A lifter's centre pad hangs from a 50 mm square beam through rubber, which lets it give sideways under an upright slab. Two equal saddles straddle the beam; please design one.

Heights are from the top of the steel hanger plate on which it stands; y runs across the beam.

- Beam: from 26 to 76 high, centred on y 0. It moves up to 4.5 each way.
- Rubber: 8.5 thick when squeezed, below and above the beam.
- The lower rubber lies on a steel floor, 6 thick and 48 wide, which the saddles carry.
- The upper one is pressed down by a 6 mm cap across the saddles' tops. Its M6 x 16 countersunk screws sit at y ±37.

The rubber is squeezed with 1.2 kN. Proof load adds 2.5 kN downward, and an upright slab 0.6 kN along y, shared by both saddles. Wet and gritty. Make 600 a year.

The heights settle most of this U. Its seat for the floor is at 26 - 8.5 - 6 = 11.5 and its top at 76 + 8.5 = 84.5, so the screwed-down cap squeezes the rubber to 8.5 by itself. It is laser cut from 12 mm S235, which can be welded to hanger and floor, and its arms are drilled and tapped from above.

The slot is 59 wide: the beam plus 4.5 on each side, where the arms end the sideways movement. Its roots have R5, which leaves 49 flat for the 48 floor.

Each arm is 15 x 12 with its M6 thread in the middle, so at least 3 mm of steel surrounds the screw. The thread is 14 deep for the 10 that the screw reaches.

Load hardly matters. Upright, half the 0.6 kN reaches the four arm tops: 75 N x 73 mm = 5.5 Nm, or about 12 N/mm² at an arm's foot.

The model, in build123d:

```python
"""Saddle."""

from functools import cache
from build123d import *

RIGHT = (1, 0, 0)
BACK = (0, 1, 0)
UP = (0, 0, 1)
DOWN = (0, 0, -1)
ORIGIN = (0, 0, 0)
SIDES = (-1, 1)
CUT = Mode.SUBTRACT
M6 = (6, 1)
POINT = 0.3
TAP_LEAD = 2
AXIS_Z = 89
BEAM = 50
PAD_TOP = 20
BASE_T = 10
BASE_TOP = PAD_TOP + BASE_T
SADDLE_W = 89
SADDLE_T = 12
SADDLE_SCREW_Y = 37
SADDLE_CAP_T = 6
SADDLE_PLAY = 4.5
SHEAR_PAD_FITTED = 8.5
SADDLE_FLOOR_TOP, SADDLE_TOP = (AXIS_Z + s * (BEAM / 2 + SHEAR_PAD_FITTED) for s in SIDES)
HANGER_T = 8
HANGER_TOP = BASE_TOP + HANGER_T
SADDLE_H, SADDLE_THREAD = SADDLE_TOP - HANGER_TOP, 14


def seat(at, way, across=None):
    """A place whose z points along way."""
    return Plane(at, x_dir=across or (BACK if way[0] else RIGHT), z_dir=way).location


def outline(*points):
    """A face from corners (u, v) or (u, v, radius)."""
    with BuildSketch(mode=Mode.PRIVATE) as face:
        Polygon(*[p[:2] for p in points], align=None)
        for u, v, *radius in points:
            if radius:
                fillet(face.vertices().sort_by_distance((u, v, 0))[0], radius[0])
    return face.sketch


def prism(face, start, end, plane=Plane.XY, mode=Mode.ADD):
    extrude(plane.offset(start) * face, end - start, dir=plane.z_dir, mode=mode)


def boss(at, way, diameter, length, mode=Mode.ADD):
    with Locations(seat(at, way)):
        Cylinder(diameter / 2, length, align=(Align.CENTER, Align.CENTER, Align.MIN), mode=mode)


def drill(at, way, diameter, depth):
    boss(at, way, diameter, depth, CUT)


def turned(*profile, at=ORIGIN, way=UP, mode=Mode.ADD):
    """Revolves (diameter, height) or (diameter, height, fillet) about way."""
    face = outline(*[(p[0] / 2, *p[1:]) for p in profile])
    revolve(seat(at, way) * (Plane.XZ * face), Axis(at, way), mode=mode)


def drilled(at, way, diameter, depth):
    """A blind hole that ends in the drill's point."""
    turned((0, 0), (diameter, 0), (diameter, depth), (0, depth + POINT * diameter), at=at, way=way, mode=CUT)


def core_of(thread):
    return round(thread[0] - thread[1], 1)


def blind_thread(at, way, thread, length):
    drilled(at, way, core_of(thread), length + TAP_LEAD * thread[1])
    drill(at, way, thread[0], length)


ALONG_X = Plane.YZ


def saddle_section():
    side, half, floor = SADDLE_W / 2, BEAM / 2 + SADDLE_PLAY, SADDLE_FLOOR_TOP - SADDLE_CAP_T - HANGER_TOP
    return outline((-side, 0), (side, 0), (side, SADDLE_H), (half, SADDLE_H), (half, floor, 5), (-half, floor, 5), (-half, SADDLE_H), (-side, SADDLE_H))


@cache
def make_saddle():
    with BuildPart() as part:
        prism(saddle_section(), -SADDLE_T / 2, SADDLE_T / 2, ALONG_X)
        for s in SIDES:
            blind_thread((0, s * SADDLE_SCREW_Y, SADDLE_H), DOWN, M6, SADDLE_THREAD)
    return part.part


result = make_saddle()
```
